In each electric cylinder of a motion simulator, this body joins motor, screw bearings and barrel in one line and carries 2.5 kN of thrust either way, with 7.5 kN peaks, in a dusty hall; 600 are needed a year. From the motor's flange at z = 0 upward, it meets a 70 mm pilot 3 mm high with four M6 screws on a 90 mm circle; a tube of 109.5 mm bore that ends at z = 24, with four 6 mm screws round z = 13; a coupling 40 mm across from z = 17 to 67, whose clamp screw at z = 59, 14 mm off the axis, must be reached from the side; and two 15 x 35 x 11 mm bearings from z = 77 to 99, held from below by a 63 mm cap with a 2.3 mm nose and four M5 screws on a 50 mm circle, which clamp with 12 kN. The barrel's foot sits at z = 94, with a 44 mm bore 13 mm deep and three M8 rods on a 96 mm circle.

Screw and motor must share one axis, so the motor's pilot, the coupling's chamber and the bearing seat are bored from the motor's end in one setting. I turn the body from 6061-T6 bar. It is nearly all machined faces, so a casting would save little at 600 a year.

The 35 mm seat ends at a shoulder of 29 mm bore and 4 mm thickness. The cap's 12 kN and a 7.5 kN pull together shear it at 19,500 / (π x 35 x 4) = 44 MPa at most. The cap's seat lies at z = 75.5, which leaves 0.8 mm under its flange, so only the nose bears.

A boss 43.96 mm across and 9 mm high centres the barrel's foot. It also reaches round the top of the upper bearing, which saves length. Below, a 109.45 mm spigot enters the tube.

The chamber is 64 mm wide, to let the cap pass. Its thick wall holds the M6 and M8 threads, and a 15 mm side hole lets a key reach the clamp screw. A push-in rubber plug then closes the hole against dust.

The model, in CadQuery:

```python
"""Bearing housing. Takes the 7202 pair with its cap, the coupling and the motor's 70 mm pilot from below; the barrel's foot lies flat on its top."""

import math
import cadquery as cq

PITCH = {3: 0.5, 4: 0.7, 5: 0.8, 6: 1, 8: 1.25, 10: 1.5, 16: 2, 24: 3}
SPIGOT_D = 109.45
RADIAL_EDGE = 11
RADIAL_ANGLES = (-16, 16, 164, 196)
HOUSING_D, HOUSING_L, HOUSING_SPIGOT = 114, 94, 24
MOTOR_PILOT = 70
MOTOR_BOLTS = 90
MOTOR_SHAFT = (19, 35)
COUPLING_L = 50
COUPLING_HUB = 18
CLAMP_IN = 8
COUPLING_AT = MOTOR_SHAFT[1] - COUPLING_HUB  # each shaft ends with its hub, short of the spider
KEY_OFF = 9.5
KEY_HOLE = 15
THRUST_D = 35
THRUST_W = 11
THRUST_AT = 77
CAP_D = 63
CAP_NOSE = 2.3
CAP_BOLTS = 50
CAP_GAP = 0.8  # left under its flange, since a matched pair may be 0.5 narrow
PILOT_D = 44
PILOT_H = 9
TIE_CIRCLE = 96
TIE_ANGLES = (60, 180, 300)


def polar(r, turn, z=0):
    """The point r out along the direction turn."""
    a = math.radians(turn)
    return (r * math.cos(a), r * math.sin(a), z)


def ring(d, angles, z=0):
    return [polar(d / 2, a, z) for a in angles]


def broken(points):
    """A turned outline (diameter, z, chamfer if any) with its chamfers worked in."""
    out = []
    for k, (d, z, *edge) in enumerate(points):
        for other in (points[k - 1], points[(k + 1) % len(points)]) if edge else ():
            step = edge[0] / math.hypot((other[0] - d) / 2, other[1] - z)
            out.append((d + (other[0] - d) * step, z + (other[1] - z) * step))
        out += [] if edge else [(d, z)]
    return out


def turned(points):
    """The solid that a turned outline gives about z."""
    section = [(d / 2, z) for d, z in broken(points)]
    return cq.Workplane("XZ").polyline(section).close().revolve(360, (0, 0, 0), (0, 1, 0))


def drill(plane, d, depth, thread):
    """A blind tapped hole with the drill's point, sunk along -z of plane; it has its full diameter for the thread's depth."""
    core = d - PITCH[d]
    tool = turned([(0, 1), (d, 1), (d, -thread), (core, -thread), (core, -depth), (0, -depth - 0.18 * core)])
    return cq.Workplane(obj=tool.val().moved(cq.Location(plane)))


RADIAL_DEPTH = (16, 12)
CAP_AT = THRUST_AT - CAP_NOSE
COUPLING_ROOM, SHOULDER_D, CAP_SEAT, PILOT_TOP = CAP_D + 1, 29, CAP_AT + CAP_GAP, HOUSING_L + PILOT_H
HOUSING_OUTSIDE = [(SPIGOT_D, 0, 1), (SPIGOT_D, HOUSING_SPIGOT), (HOUSING_D, HOUSING_SPIGOT, 0.3), (HOUSING_D, HOUSING_L, 0.8), (PILOT_D - 0.04, HOUSING_L), (PILOT_D - 0.04, PILOT_TOP, 0.8)]
HOUSING_BORE = [(SHOULDER_D, PILOT_TOP, 0.3), (SHOULDER_D, THRUST_AT + 2 * THRUST_W), (THRUST_D, THRUST_AT + 2 * THRUST_W), (THRUST_D, CAP_SEAT, 0.5), (COUPLING_ROOM, CAP_SEAT),
                (COUPLING_ROOM, 4), (MOTOR_PILOT + 0.04, 4), (MOTOR_PILOT + 0.04, 0, 0.5)]
MOTOR_THREADS, TIE_THREADS, CAP_THREADS = (18, 14), (23, 18), (15, 12)
CLAMP_Z = (COUPLING_AT + CLAMP_IN, COUPLING_AT + COUPLING_L - CLAMP_IN)

housing = turned(HOUSING_OUTSIDE + HOUSING_BORE)
for at in ring(MOTOR_BOLTS, (45, 135, 225, 315)):
    housing = housing.cut(drill(cq.Plane(at, (1, 0, 0), (0, 0, -1)), 6, *MOTOR_THREADS))
for at in ring(CAP_BOLTS, (45, 135, 225, 315), CAP_SEAT):
    housing = housing.cut(drill(cq.Plane(at, (1, 0, 0), (0, 0, -1)), 5, *CAP_THREADS))
for at in ring(TIE_CIRCLE, TIE_ANGLES, HOUSING_L):
    housing = housing.cut(drill(cq.Plane(at, (1, 0, 0), (0, 0, 1)), 8, *TIE_THREADS))
for turn in RADIAL_ANGLES:
    at = polar(SPIGOT_D / 2, turn, HOUSING_SPIGOT - RADIAL_EDGE)
    housing = housing.cut(drill(cq.Plane(at, (0, 0, 1), polar(1, turn)), 6, *RADIAL_DEPTH))

# a key reaches the coupling's upper clamp screw from the side
key_hole = cq.Workplane("YZ", origin=(10, KEY_OFF, CLAMP_Z[1])).circle(KEY_HOLE / 2).extrude(HOUSING_D / 2)
housing = housing.cut(key_hole)

result = housing
```
